A folding rotor blade has to swing freely on a pivot that also clamps the rotor together. Downward from the blade's seat come a 1.0 mm aluminium plate and a 6.0 mm plastic spacer, both with holes of at least 1.7 mm, and then a motor bell 1.6 mm thick with an M1.6 x 0.35 thread, under which windings stand 0.5 mm away; the blade's root is 1.6 mm thick, 5.2 mm across, with a 2.6 mm hole. At 28,000 rpm the blade pulls sideways with about 63 N, the joint shakes at 470 Hz, owners change blades with a small key, and 240,000 pivots are used each year.

The pivot must clamp hard on the plate yet never pinch the blade. A shoulder does both: 2.4 mm across and 1.8 mm long, it leaves the 1.6 mm root 0.2 mm of play along the axis and 0.2 mm in its hole.

Below the shoulder an M1.6 shank runs 8.6 mm: 1.0 through the plate, 6.0 through the spacer and 1.6 through the bell. The tip ends flush, so it can't touch the windings.

The blade pulls 0.9 mm above the plate. At a friction of 0.15 it would take 63 / 0.15 = 420 N of clamp force to stop the shoulder sliding, so the shank may come to bear on the plate's hole, at most 1.0 mm below the plate's top. Even then a clamp force over 63 x (0.9 + 1.0) / 1.2 = 100 N keeps the shoulder from tipping. Boron bolt steel, hardened after forming, holds that easily on so thin a core, and a patch of thread lock resists the shaking.

The head is 4.2 mm across and 0.9 mm high, with a 1.3 mm hex socket. Heading from wire and rolling the thread suit 240,000 a year.

CAD program (FreeCAD, mm):

```python
"""Long blade screw. z = 0 is the underside of its head; the blade's seat on the plate is at z = -1.8."""

import math
import FreeCAD as App
import Part
from FreeCAD import Vector

MOTOR_SCREW = 1.6
HUB_T = 1.0
SHOULDER_D = 2.4
SHOULDER_L = 1.8
RISERS = (6.0, 2.2)


def turned(profile):
    """A profile of (radius, z) revolved about z."""
    points = [Vector(r, 0, z) for r, z in profile]
    face = Part.Face(Part.makePolygon(points + points[:1]))
    return face.revolve(Vector(0, 0, 0), Vector(0, 0, 1), 360)


PIVOT_HEAD, PIVOT_HEAD_H, PIVOT_GRIP, PIVOT_KEY, PIVOT_SOCKET = 4.2, 0.9, 1.6, 1.3, 1.0


def pivot_tip(riser_h):
    return -SHOULDER_L - HUB_T - riser_h - PIVOT_GRIP


def blade_screw_profile(thread, riser_h):
    tip = pivot_tip(riser_h)
    return [(0, tip), (thread / 2 - 0.15, tip), (thread / 2, tip + 0.2), (thread / 2, -SHOULDER_L), (SHOULDER_D / 2, -SHOULDER_L),
            (SHOULDER_D / 2, 0), (PIVOT_HEAD / 2, 0), (PIVOT_HEAD / 2, PIVOT_HEAD_H - 0.3), (PIVOT_HEAD / 2 - 0.3, PIVOT_HEAD_H), (0, PIVOT_HEAD_H)]


riser_h = RISERS[0]

screw = turned(blade_screw_profile(MOTOR_SCREW, riser_h))

key_radius = PIVOT_KEY / 2 / math.cos(math.pi / 6)
key_points = [Vector(key_radius * math.cos(i * math.pi / 3), key_radius * math.sin(i * math.pi / 3), PIVOT_HEAD_H)
              for i in range(6)]
socket = Part.Face(Part.makePolygon(key_points + key_points[:1])).extrude(Vector(0, 0, -PIVOT_SOCKET))

result = screw.cut(socket)
Part.show(result)
```
